A patient table swivels on its base and is locked by a tapered bolt that drops from the turning part. This piece, fixed to the base, receives the bolt and also ends the swivel.

Datum: the swivel's axis and the base's top face.
- Bolt: on a radius of 178 mm, entering bought hardened bushes, 18 mm outside and 15 mm long, every 15° from -75° to +75°.
- Stop: a 20 mm pin on the same radius, opposite the bolt, must be halted at exactly ±75°.
- Base: M10 threads on the same radius at ±22.5° and ±90°.
- Room: a bearing of 295 mm diameter inside; the turning plate passes 21 mm above the base.
- A push at the table's end puts 3.8 kN on the bolt, along the circle.
- Yearly need: 200.

Bolt, stop pin and screws all share one radius, so a single flat ring segment can serve all three. I cut it from S355 plate, 15 mm thick, to match the bushes' length. It stays 6 mm under the turning plate.

The segment spans 203.6°. That comes from the pin: at 75° of swivel its side, 3.2° from its centre, just meets the segment's end. So the ends are the stops, and no extra blocks are needed.

It is 32 mm wide, from radius 162 to 194 mm, which leaves 7 mm beside each bush and clears the bearing by 14.5 mm. The eleven holes are reamed in a jig, since they set the table's angle. A locked bush presses on its hole with 3,800 / (18 x 15) = 14 MPa. The M10 screws are countersunk, and those at ±22.5° sit midway between two bushes.

CAD program (FreeCAD, mm):

```python
"""Index sector. z = 0 is the base's underside, 25 mm below the brief's datum; the brief's 0° lies at -36° from the x axis."""

import math
import FreeCAD as App
import Part
from FreeCAD import Vector

CLEAR = {3: 3.4, 4: 4.5, 5: 5.5, 6: 6.6, 8: 9, 10: 11, 12: 13.5, 16: 18, 20: 22}


def polar(r, angle):
    return r * math.cos(math.radians(angle)), r * math.sin(math.radians(angle))


BASE_T = 25
SWIVEL = 75
LOCK_R = 178
LOCK_ANGLE = -36
LOCK_STEP = 15
SECTOR_W = 32
SECTOR_T = 15
BIG_PIN_D = 20
SECTOR_HALF = 180 - SWIVEL - math.degrees(math.asin(BIG_PIN_D / 2 / LOCK_R))
INDEX_BUSH_D = 18
INDEX_BUSHES = [Vector(*polar(LOCK_R, LOCK_ANGLE + a), BASE_T) for a in range(-SWIVEL, SWIVEL + 1, LOCK_STEP)]
SECTOR_SCREW_D = 10  # ISO10642 M10x35
SECTOR_SCREWS = [Vector(*polar(LOCK_R, LOCK_ANGLE + a), BASE_T + SECTOR_T) for a in (-90, -22.5, 22.5, 90)]


def rod(d, z0, z1, places):
    """A cylinder from z0 to z1 along the z of each place."""
    return [Part.makeCylinder(d / 2, z1 - z0, p + Vector(0, 0, z0)) for p in places]


def clearance(d, places, grip):
    """Holes for the shanks through the grip; countersinks for the heads."""
    head = 1.12 * d
    sinks = [Part.makeCone(0, head, head, p - Vector(0, 0, head)) for p in places]
    return rod(CLEAR[d], -grip, 0, places) + sinks


start = LOCK_ANGLE - SECTOR_HALF
inner = polar(LOCK_R - SECTOR_W / 2, start)
outer = polar(LOCK_R + SECTOR_W / 2, start)
profile = Part.Face(Part.makePolygon([
    Vector(*inner, BASE_T),
    Vector(*outer, BASE_T),
    Vector(*outer, BASE_T + SECTOR_T),
    Vector(*inner, BASE_T + SECTOR_T),
    Vector(*inner, BASE_T),
]))
sector = profile.revolve(Vector(0, 0, 0), Vector(0, 0, 1), 2 * SECTOR_HALF)

for hole in rod(INDEX_BUSH_D, 0, SECTOR_T, INDEX_BUSHES):
    sector = sector.cut(hole)
for hole in clearance(SECTOR_SCREW_D, SECTOR_SCREWS, SECTOR_T):
    sector = sector.cut(hole)

result = sector.removeSplitter()
Part.show(result)
```
